- Holds the rear end of a hose box above a robot's forearm; another bracket holds the front end.
- Datum: elbow axis and the forearm's middle plane.
- Forearm: a flat pad 96 mm above the axis, with two M8 threads 175 mm behind it, 27 mm to each side of the middle.
- Box: its floor slopes up 5° toward the rear. Three M5 threads open downward, 175 mm behind the axis and 148 mm above it, at 88, 112 and 136 mm left of the middle. Two screw heads slide along under the floor, 92 mm left of the middle, and come back as far as 161 mm behind the axis; the bracket must end behind them.
- Both sets of screws are driven from outside, the lower ones before the box goes on.
- The box weighs about 10 kg. Allow 150 N on this bracket for sudden moves.
- Weld spatter, water.
- 400 a year.

The box sits about 110 mm to the left of the pad, so the bracket has to step sideways as well as up. One sheet does both: a foot, an upright web and a top flange, with two bends and no weld.

The foot is 80 mm wide. The web leads across to a top flange from 45 to 150 mm left of the middle, bent to the floor's 5° slope. Foot and flange both point forward, 42 mm long, yet do not lie over each other, so a driver reaches every screw.

The narrowest place is where the web steps across, 23 mm high. There 150 N up or down at a lever of 67 mm gives 10 N m, and 4 mm sheet has a section modulus of 353 mm³: 28 MPa. Along the forearm the same 10 N m bends the sheet the thin way, with only 61 mm³: 164 MPa, or about 173 MPa with the twist, even if the box's floor gave no support. S355 yields at 355 MPa, so it holds twice over.

It is laser-cut and bent round a 4 mm inside radius, then tumbled and powder-coated against the water.

The part in CadQuery (millimetres):

```python
"""Rear bracket."""

import math
import cadquery as cq

CLEAR = {3: 3.4, 4: 4.5, 5: 5.5, 6: 6.6, 8: 9, 10: 11, 12: 13.5, 16: 17.5, 20: 22}

ARM_NOSE = 200
TRAY_TILT = 5
TRAY_Z = 115
BRACKET_T, BRACKET_R, BRACKET_LEG, BRACKET_FOOT_W, BRACKET_TOP = 4, 4, 42, 80, (45, 150)
REAR_PAD_Z, REAR_BRACKET_X = 96, -204
BRACKET_HOLE, BRACKET_FOOT_Y, BRACKET_TOP_Y = 29, (-27, 27), (88, 112, 136)


def tray_z(x):
    return TRAY_Z + (ARM_NOSE - x) * math.tan(math.radians(TRAY_TILT))


x, z = REAR_BRACKET_X, REAR_PAD_Z
t, r = BRACKET_T, BRACKET_R
tilt = math.radians(TRAY_TILT)
tray = cq.Plane(
    origin=(x, 0, tray_z(x)),
    xDir=(math.cos(tilt), 0, -math.sin(tilt)),
    normal=(math.sin(tilt), 0, math.cos(tilt)),
)
over = tray.toWorldCoords((BRACKET_LEG, 0, 0))
under = tray.toWorldCoords((BRACKET_LEG, 0, -t))
low, high, half = z + 15, tray_z(x) - 15, BRACKET_FOOT_W / 2

# Centre of the upper bend
bend_x = x + r + t
bend_z = tray_z(bend_x) - (r + t) / math.cos(tilt)

# The left and the right edge of the bracket's web, from foot to top, as corners (y, z)
outline = (
    cq.Workplane("YZ", origin=(x, 0, 0))
    .polyline([
        (half, z - 1), (half, low), (BRACKET_TOP[1], high), (BRACKET_TOP[1], 200),
        (BRACKET_TOP[0], 200), (BRACKET_TOP[0], high), (-half, high), (-half, z - 1),
    ])
    .close()
    .extrude(60, both=True)
)

bracket = (
    cq.Workplane("XZ")
    .moveTo(x + BRACKET_LEG, z)
    .lineTo(x + r + t, z)
    .tangentArcPoint((x, z + r + t), relative=False)
    .lineTo(x, bend_z)
    .tangentArcPoint(
        (bend_x + (r + t) * math.sin(tilt), bend_z + (r + t) * math.cos(tilt)), relative=False
    )
    .lineTo(over.x, over.z)
    .lineTo(under.x, under.z)
    .lineTo(bend_x + r * math.sin(tilt), bend_z + r * math.cos(tilt))
    .tangentArcPoint((x + t, bend_z), relative=False)
    .lineTo(x + t, z + t + r)
    .tangentArcPoint((x + t + r, z + t), relative=False)
    .lineTo(x + BRACKET_LEG, z + t)
    .close()
    .extrude(200, both=True)
    .intersect(outline)
)

# Clearance holes for the screws
foot_holes = (
    cq.Workplane("XY", origin=(x + BRACKET_HOLE, 0, z - 1))
    .pushPoints([(0, y) for y in BRACKET_FOOT_Y])
    .circle(CLEAR[8] / 2)
    .extrude(t + 2)
)
tray_holes = (
    cq.Workplane(tray)
    .workplane(offset=1)
    .pushPoints([(BRACKET_HOLE, y) for y in BRACKET_TOP_Y])
    .circle(CLEAR[5] / 2)
    .extrude(-(t + 2))
)

result = bracket.cut(foot_holes).cut(tray_holes)
```
